A floor-scrubbing robot, 137 kg laden, needs the lowest level of its frame, with its underside 100 mm above the floor; 1,000 are needed a year. Measured from a centreline point 200 mm ahead of the drive axle (x sideways, y rearward), it carries two 170 × 50 mm wheels at x ±197, axles 15 mm below it, each clamped by four M8 screws on 28 × 44 mm round (±139, 200) under 500 N, and two castors on M8 screws, 51.5 × 61.5 mm round (±105, −218), under 500 N. Through it rise the wheels' brake levers, 3 mm thick with their inner faces at x ±168, two 90 mm motors at (±112, −10), links 95 mm wide that reach back to y 115, and an arm 95 mm wide behind y 173; a steel bracket is welded to it at y 124 to 162, a pump stands on it and small units hang under it, both on M4 screws, and wet covers leave 524 mm of width and a rounded nose to y −305.

Every unit underneath needs its holes in true relation to the others, so I put them all in one flat sheet of S235, cut by laser with no die to pay for. At 4 mm an M4 thread has 5.7 turns, and the small units need no nuts.

- Wheel bays 59 mm wide, open to the rear, leave 5 mm inside the tyre, 4 mm outside and about 7 mm ahead. The brake lever turns in the inner gap, 1 mm from the plate.
- The middle opening, 344 mm wide, clears the motors by 15 mm at the sides. A tongue 108 mm wide runs back to y 120 for the links.
- Behind it a 46 mm strip stays whole and carries the bracket.
- The rear slot, 112 mm wide, leaves 8.5 mm on each side of the arm.

The wheel clamps' holes are 10.5 mm, for the collars of M8 weld nuts, so their screws go in from below. The castors' holes are 9 mm. Three 20 mm holes take grommets for leads. The plate is powder coated after welding.

The part in build123d (millimetres):

```python
"""Base plate."""

import math
from build123d import *

SKIRT_SCREWS = [(0, -282), (160, -260), (-160, -260)]
PLATE = 4
BASE_Z = 100
REAR_Y = 305
SIDE_REAR_Y = 256
WHEEL_LEAD_X, LAMP_LEAD = 80, (188, -175)
LARGE_GROMMET_HOLE = 20
WHEEL_WIDE = 50
WHEEL_X = 197
AXLE_Y = 200
CLAMP_X = 139
CLAMP_PITCH = (28, 44)
LEVER_IN = 29
BRAKE_SWITCH, BRAKE_SWITCH_Y, BRAKE_SWITCH_GAP = (26, 28, 21), 276, 1.5  # each senses its lever while the brake is on
CASTOR_AT = (105, -218)
CASTOR_HOLES = (51.5, 61.5)
PUMP_AT = (202, -20)
CLEAR = {3: 3.4, 4: 4.5, 5: 5.5, 6: 6.6, 8: 9}
WELD_NUT = {6: (11, 5, 8, 0.75), 8: (14, 6.5, 10.5, 0.9)}  # DIN 929: flats, high, the hole for its collar, the collar's height
SIDES = (1, -1)


def shape(*corners):
    """A face from corners (u, v) or (u, v, radius)."""
    face = Face(Wire.make_polygon([c[:2] for c in corners]))
    for u, v, radius in (c for c in corners if len(c) == 3):
        face = face.fillet_2d(radius, [min(face.vertices(), key=lambda p: math.hypot(p.X - u, p.Y - v))])
    return face if face.normal_at().Z > 0 else -face


def both(*corners):
    """The corners of one side, and their mirror images."""
    return [*corners, *((-c[0], *c[1:]) for c in reversed(corners))]


def grid(centre, pitch):
    return [(centre[0] + s * pitch[0] / 2, centre[1] + k * pitch[1] / 2) for s in SIDES for k in SIDES]


def clamp_screws(side):
    return grid((side * CLAMP_X, AXLE_Y), CLAMP_PITCH)


def castor_screws(side):
    return grid((side * CASTOR_AT[0], CASTOR_AT[1]), CASTOR_HOLES)


PLATE_GROMMETS = [(WHEEL_LEAD_X, AXLE_Y), (-WHEEL_LEAD_X, AXLE_Y), LAMP_LEAD]
PUMP_SCREWS = [(PUMP_AT[0], PUMP_AT[1] + s * 62) for s in SIDES]
BRAKE_SWITCH_X = WHEEL_X - LEVER_IN - BRAKE_SWITCH_GAP - BRAKE_SWITCH[0] / 2
SWITCH_SCREWS = [(s * BRAKE_SWITCH_X, BRAKE_SWITCH_Y + k * 8) for s in SIDES for k in SIDES]

inside, outside = WHEEL_X - WHEEL_WIDE / 2 - 5, WHEEL_X + WHEEL_WIDE / 2 + 4
with BuildPart() as plate:
    with BuildSketch(Plane.XY.offset(BASE_Z)):
        add(shape(*both((110, -294, 20), (184, -268, 10), (190, -215, 10), (232, -165, 10), (257, -150, 10), (259, 170, 20), (248, SIDE_REAR_Y + 4, 6), (outside, SIDE_REAR_Y + 4, 4),
                        (outside, AXLE_Y - 91, 5), (inside, AXLE_Y - 91, 5), (inside, REAR_Y + 8, 6), (56, REAR_Y + 8, 6), (56, 166, 6))))
        add(shape(*both((172, -108, 30), (172, 84, 30), (54, 84, 10), (54, 120, 8))), mode=Mode.SUBTRACT)
        for d, screws in ((WELD_NUT[8][2], clamp_screws), (CLEAR[8], castor_screws)):
            with Locations(*screws(1), *screws(-1)):
                Circle(d / 2, mode=Mode.SUBTRACT)
        with Locations(*SKIRT_SCREWS, *PUMP_SCREWS, *SWITCH_SCREWS):
            Circle(4 / 2, mode=Mode.SUBTRACT)
        with Locations(*PLATE_GROMMETS):
            Circle(LARGE_GROMMET_HOLE / 2, mode=Mode.SUBTRACT)
    extrude(amount=PLATE)

result = plate.part
```
